- Closes the rear of a servo motor's encoder cover; comes off whenever the encoder lead is plugged or unplugged.
- Datum: the cover's rim, motor axis.
- Cover: moulded cup, 74.4 mm across at the rim. Its bore is 68 mm for the first 2.15 mm, then 66.1 mm. An O-ring of 1.5 mm cord lies on that step.
- Five 2.2 × 9.5 tapping screws, heads 4.2 across and 1.8 high, 36.5 mm from the axis at 0°, 65°, 115°, 180° and 270°. The cover has a rib or other solid behind each.
- Nothing inside comes within 12 mm of the rim.
- Outside, at 90°, the cover's tower stands 6.3 mm past the rim, from 41 mm off the axis outward.
- A flat label, 35 × 13 mm, goes on the outside.
- IP67; surroundings up to 90 °C inside.
- Keep it under 10 mm outside the rim. 6,000 a year.

The lid has to seal, come off and go back many times. A radial seal suits that, because it doesn't depend on how hard five small screws pull. The spigot is 65.6 mm across and leaves 1.2 mm for the 1.5 mm cord, a squeeze of 20 %.

I mould it in PBT-GF30, which keeps its shape at 90 °C. The lid is 6 mm thick at its edge but dished from inside to a 2.5 mm floor, so that no thick middle sinks under the label.

The screws lie outside the seal. Their heads sit in notches 2.3 mm deep, open to the edge so that no thin wall has to close them. The thinnest walls left, beside the heads at 65° and 115°, are 0.8 mm under their rounded tops and carry nothing; 3.7 mm of plastic stays under each head, and 5.8 mm of screw bites the cover. Ears widen the outline for the two screws at 65° and 115°, and stop 2.4 mm short of the tower. An O-ring sticks after years, so a notch 6 mm wide in the joint face takes a screwdriver.

CAD program (build123d, mm):

```python
"""Encoder lid. Its origin lies on the cover's rim."""

import math
from build123d import *

DRAFT = 1  # degrees, on castings and mouldings
CORD_GROOVE_DEEP = 1.2
COVER_BORE = 68
COVER_L = 32
COVER_D = 75.5
LID_T = 6
COVER_RIB_W, COVER_RIB_R = 9, 40.5
LID_SCREW_R, LID_SCREW_ANGLES, LID_NOTCH_W, LID_NOTCH_DEEP = 36.5, (0, 65, 115, 180, 270), 4.8, 2.3
PRY_W, PRY_H, PRY_R, PRY_ANGLE = 6, 1, 35, 290
WALL = 2.5  # of the mouldings


def polar(radius, angle):
    return radius * math.cos(math.radians(angle)), radius * math.sin(math.radians(angle))


def corners(x, y):
    return [(x, y), (-x, y), (-x, -y), (x, -y)]


def lean(depth, angle=DRAFT):
    """How far a drafted wall moves over that depth."""
    return abs(depth) * math.tan(math.radians(angle))


LID_SCREWS = [polar(LID_SCREW_R, a) for a in LID_SCREW_ANGLES]


def outline(points, plane=Plane.XY):
    """A face through points (x, y), or (x, y, corner radius)."""
    with BuildSketch(plane) as face:
        with BuildLine():
            Polyline(*[p[:2] for p in points], close=True)
        make_face()
        for radius in sorted({p[2] for p in points if len(p) == 3}):
            spots = [p[:2] for p in points if p[2:] == (radius,)]
            fillet([v for v in face.vertices() if any(math.dist((v.X, v.Y), spot) < 1e-4 for spot in spots)], radius)
    return face.sketch


def half_section(points):
    """A face through points (radius, z), to be revolved about z."""
    return outline(points, Plane.XZ)


def drafted(sketch, start, end, angle=DRAFT, radius=0):
    """A prism over a sketch that lies at z = start and narrows toward z = end, where its edges may be rounded."""
    prism = Solid.extrude(sketch.face(), (0, 0, abs(end - start)))
    prism = prism.draft(prism.faces().filter_by(Plane.XY, reverse=True), Plane.XY, angle)
    if radius:
        prism = prism.fillet(radius, prism.faces().sort_by(Axis.Z)[-1].edges())
    return Pos(0, 0, start) * (prism if end > start else prism.mirror(Plane.XY))


def pin(d, start, end, angle=DRAFT):
    """A round boss or cored hole, d across at z = start, that narrows toward z = end."""
    way = Plane((0, 0, start), z_dir=(0, 0, end - start))
    return Solid.make_cone(d / 2, d / 2 - lean(end - start, angle), abs(end - start), way)


def open_slot(x, y, width, angle):
    """A round-ended notch from (x, y) outward."""
    with BuildSketch() as slot:
        with Locations(Location((x, y, 0), (0, 0, angle))):
            with Locations((10, 0)):
                SlotCenterToCenter(20, width)
    return slot.sketch


LID_SPIGOT_D = COVER_BORE - 2 * CORD_GROOVE_DEEP


def cup_outline(grow=0.0, ears=False):
    """The cup with its three ribs; the lid has two more ears under the tower."""
    with BuildSketch() as cup:
        Circle(COVER_D / 2 + grow)
        with PolarLocations(COVER_RIB_R + grow - 4, 3, 180, 270):
            RectangleRounded(8, COVER_RIB_W + 2 * grow, 1.5)
        if ears:
            with Locations(*[(x, y) for x, y in LID_SCREWS if y > 1]):
                RectangleRounded(6.8, 11, 1.5)
        fillet([v for v in cup.vertices() if abs(math.hypot(v.X, v.Y) - COVER_D / 2 - grow) < 1e-4], 0.6)
    return cup.sketch


def pry_notch():
    """In the lid's joint face, at the bottom and outside the O-ring: a screwdriver lifts the lid there"""
    return Rot(0, 0, PRY_ANGLE) * drafted(outline([(PRY_R + 2 + x, y, 0.5) for x, y in corners(2, PRY_W / 2)]), 0, -PRY_H, 5)


spigot = LID_SPIGOT_D / 2
with BuildPart() as lid:
    add(drafted(cup_outline(-lean(COVER_L), ears=True), 0, -LID_T, 2, 0.6))
    revolve(half_section([(0, 0), (spigot + 0.02, 0), (spigot - 0.02, 3.2), (spigot - 0.4, 4), (0, 4)]), Axis.Z)
    revolve(half_section([(0, 4), (spigot - 1.8, 4), (spigot - 2, WALL - LID_T, 1), (0, WALL - LID_T)]), Axis.Z, mode=Mode.SUBTRACT)
    for (x, y), angle in zip(LID_SCREWS, LID_SCREW_ANGLES):
        add(drafted(open_slot(x, y, LID_NOTCH_W, 90 if y > 1 else angle), -LID_T, LID_NOTCH_DEEP - LID_T, 2), mode=Mode.SUBTRACT)
    with Locations(*LID_SCREWS):
        add(pin(2.5, LID_NOTCH_DEEP - LID_T, 0), mode=Mode.SUBTRACT)
    add(pry_notch(), mode=Mode.SUBTRACT)

result = lid.part
```
